At each side of a robot's body, an upper and a lower plastic skin meet at a level joint, and one small part holds both to the frame. It stands on a level steel plate, whose top is the datum. The joint lies 27 mm up. The lower skin is screwed on at 13 mm and the upper one at 41 mm, both with M5 screws from outside. The skins lean inward by about 5.5° as they rise. The plate has an M5 thread 19 mm inside the lower skin's inner face, measured at that skin's screw, and formed skins vary by up to 2 mm either way. Allow for a 20 N pull at the upper screw when a skin is taken off. 400 are needed each year, for indoor use.

This is an angle: a foot on the plate and a leg along the skins. It is laser-cut from 2 mm DC01, bent once and zinc plated.

The leg leans by 5.5° so that it lies flat against both skins. At 49 mm it reaches 8 mm past the upper screw. Its two 6.4 mm holes take self-clinching M5 nuts, since nobody can hold a nut behind a closed skin. With one nut each side of the joint, both edges are held to the same face and stay flush.

The foot is 29 mm long. Its 5.5 mm slot allows 2 mm of slide each way, so the leg can be brought to the skin before the screw is tightened.

The pull gives 20 N × 41 mm = 820 N mm. Beside the slot 12.5 mm of the 18 mm width is left, which makes 98 MPa, below DC01's yield.

The model, in build123d:

```python
"""Bridge tab."""

import math
from build123d import *

LEFT = (-1, 0, 0)


def aim(at, way):
    """A place whose z axis points the given way."""
    return Plane(origin=at, z_dir=way).location


def polar(radius, angle):
    return (radius * math.cos(math.radians(angle)), radius * math.sin(math.radians(angle)))


CLEAR = {3: 3.4, 4: 4.5, 5: 5.5, 6: 6.6, 8: 9}  # clearance holes
CLINCH = {4: (5.4, 7.9), 5: (6.4, 8.7)}  # self-clinching nuts: hole, body
TAB_W = 18
TAB_T = 2
TAB_FOOT = 29
TAB_LEG = 21
TAB_LEAN = 5.5
TAB_FIX = 20
TAB_SCREW = 13
TAB_SLIDE = 2  # each way, to meet the shell
SPLIT_PITCH = 28  # between the two screws of a tab that bridges the front's joint


def rounded(points):
    """A polygon from (x, y) and (x, y, corner radius) points."""
    turning = sum(a[0] * b[1] - a[1] * b[0] for a, b in zip(points, points[1:] + points[:1]))
    with BuildSketch() as shape:
        Polygon(*[p[:2] for p in (points if turning > 0 else points[::-1])], align=None)
        for x, y, radius in (p for p in points if len(p) > 2):
            fillet(shape.vertices().sort_by_distance((x, y, 0))[0], radius)
    return shape.sketch


def bent(line, thickness, radius):
    """The section of a folded sheet, in the xz plane, from its outside line, which turns left at each bend."""
    ways = [(Vector(b) - Vector(a)).normalized() for a, b in zip(line, line[1:])]
    lefts = [Vector(-w.Y, w.X) for w in (ways[0], *ways, ways[-1])]
    inner = [Vector(p) + (a + b) * (thickness / (1 + a.dot(b))) for p, a, b in zip(line, lefts, lefts[1:])]
    inner = [(p.X, p.Y) for p in reversed(inner)]
    return Plane.XZ * rounded([line[0], *[(*p, radius + thickness) for p in line[1:-1]], line[-1], inner[0], *[(*p, radius) for p in inner[1:-1]], inner[-1]])


def tab_nut(up=0):
    """The place of a nut on a tab's leg, so far above the usual one."""
    return Rot(0, -TAB_LEAN, 0) * aim((-TAB_T, 0, (TAB_SCREW + up) / math.cos(math.radians(TAB_LEAN))), LEFT)


def tab_angle(*ups):
    """An angle with a slot in its foot, and a nut's hole in its leg at each of these heights above the usual one."""
    with BuildPart() as angle:
        extrude(bent([(-TAB_FOOT, 0), (0, 0), polar(TAB_LEG + max(ups), 90 + TAB_LEAN)], TAB_T, TAB_T), amount=TAB_W / 2, both=True)
        with BuildSketch():
            with Locations((-TAB_FIX, 0)):
                SlotCenterToCenter(2 * TAB_SLIDE, CLEAR[5])
        extrude(amount=TAB_T, mode=Mode.SUBTRACT)
        with Locations(*[tab_nut(up) for up in ups]):
            Cylinder(CLINCH[5][0] / 2, 3 * TAB_T, mode=Mode.SUBTRACT)
    return angle.part


result = tab_angle(0, SPLIT_PITCH)
```
